This is the pusher on the end of an air cylinder's rod, pressing on workpieces with up to 491 N at 1.0 MPa, 20,000 a year. It screws onto an M10 x 1.25 stud that stands 10.7 mm out of a thin locknut, and must be tightened hard against that nut's 15.6 mm face with a spanner. The working face lies between 25 and 32 mm ahead of the nut, the diameter may reach 25 mm, and because the cylinder has to stop it at speed it should weigh under 75 g.

The face is knocked against parts all day and the thread is tightened repeatedly, so I choose C45 steel, turned, tapped and blackened. At 21 mm diameter and 28.5 mm long it weighs about 63 g.

The thread is 14 mm deep in an 18 mm hole. The stud reaches in only 10.7 mm, so the tip seats on the nut and never on the end of the stud. About 9 mm of solid steel remains behind the working face.

Six flats, 20 mm across and 7 mm long, are milled at the nut end, where the spanner works close to its partner on the nut. They cut only 0.5 mm into the round.

The nose tapers at 30° over 5 mm to a flat face 15.2 mm across: 491/182 = 2.7 N/mm² on the workpiece. A 0.9 mm chamfer breaks the edge at the nut.

CAD program (build123d, mm):

```python
"""Tip."""

from math import radians, tan
from build123d import *

RAMP = tan(radians(30))  # slope of the nose, 30° to the axis
BREAK = 0.3  # edge break and lead-in
THREAD_D = 10
THREAD_PITCH = 1.25
TIP_D, TIP_L, TIP_AF, TIP_FLATS_L, TIP_NOSE_L, TIP_CHAMFER = 21, 28.5, 20, 7, 5, 0.9
TIP_THREAD, TIP_DEPTH = 14, 18
TIP_OUTSIDE = [(TIP_D - 2 * TIP_CHAMFER, 0), (TIP_D, TIP_CHAMFER), (TIP_D, TIP_L - TIP_NOSE_L), (TIP_D - 2 * TIP_NOSE_L * RAMP, TIP_L)]


def half_section(*outline):
    """The face to revolve about Z."""
    with BuildSketch(Plane.XZ) as section:
        Polygon(*[(d / 2, z) for d, z in outline], align=None)
    return section.sketch


def tapped_hole(d, pitch, thread, depth, point=140):
    """Half section of a blind tapped hole that runs from z = 0 along +Z."""
    core = round(d - pitch, 1)
    return half_section((0, 0), (d + 2 * BREAK, 0), (d, BREAK), (d, thread), (core, thread), (core, depth),
                        (0, depth + core / 2 / tan(radians(point / 2))))


with BuildPart() as tip:
    revolve(half_section((0, 0), *TIP_OUTSIDE, (0, TIP_L)))
    with BuildSketch():
        Circle(TIP_D)
        RegularPolygon(TIP_AF / 2, 6, major_radius=False, mode=Mode.SUBTRACT)
    extrude(amount=TIP_FLATS_L, mode=Mode.SUBTRACT)
    revolve(tapped_hole(THREAD_D, THREAD_PITCH, TIP_THREAD, TIP_DEPTH), mode=Mode.SUBTRACT)

result = tip.part
```
